- Job: carries the pedestal of a floor-standing welding robot and ties it to the floor.
- Datum: centre of the plate, x to the side, y to the rear.
- Floor: four M16 anchors at x ±122, y ±132.
- Above: a hollow column, 180 (x) by 100 mm outside, is welded on with its centre at y −75. Gussets run from it along x ±65 back to y 100, and along y −75 out to x ±138.
- A cable connection box is screwed down with two M6 at x ±50, y 125, from above.
- Load: 1.2 kN m of overturning moment, in any direction as the robot turns.
- Indoors, with welding dust; 1,500 a year.

Overturning along a diagonal is the worst, since one anchor then takes nearly all the pull: 1,200 / 0.36 = 3.3 kN. The rear anchors lie 65 mm from the end of the nearest gusset, so the plate bends there with about 215 N m. Over a strip twice as wide as that lever, 15 mm plate sees 215,000 / (130 × 15² / 6) = 44 MPa. That is low for S235, which also welds well.

The outline is 290 × 310 mm. It leaves 14 mm of metal outside each 18 mm anchor hole. The corners are rounded to 20 mm.

A laser cuts the outline and holes in one go, without tooling. The two M6 holes are then drilled and tapped right through, since 15 mm is ample thread and no nut could be reached under the plate. A 20 mm hole lies under the column.

The model, in FreeCAD:

```python
"""Foot plate."""

import FreeCAD as App
import Part
from FreeCAD import Vector

CLEAR = {2.5: 2.9, 3: 3.4, 4: 4.5, 5: 5.5, 6: 6.6, 8: 9, 10: 11, 12: 13.5, 16: 18}


def four(u, v, about=(0, 0)):
    return [(about[0] + a * u, about[1] + b * v) for a, b in ((1, 1), (-1, 1), (-1, -1), (1, -1))]


def sized(spots, d):
    return [(u, v, d) for u, v in spots]


FOOT = (290, 310, 15)
COLUMN_Y = -75
ANCHORS = four(122, 132)
BOX_FEET = [(-50, 125), (50, 125)]
FOOT_HOLES = [*sized(ANCHORS, CLEAR[16]), (0, COLUMN_Y, 20), *sized(BOX_FEET, 6)]

plate = Part.makeBox(*FOOT, Vector(-FOOT[0] / 2, -FOOT[1] / 2, 0))
corners = [e for e in plate.Edges if e.BoundBox.ZLength > FOOT[2] / 2]
plate = plate.makeFillet(20, corners)

drills = [Part.makeCylinder(d / 2, FOOT[2] + 2, Vector(u, v, -1)) for u, v, d in FOOT_HOLES]
result = plate.cut(drills)
Part.show(result)
```
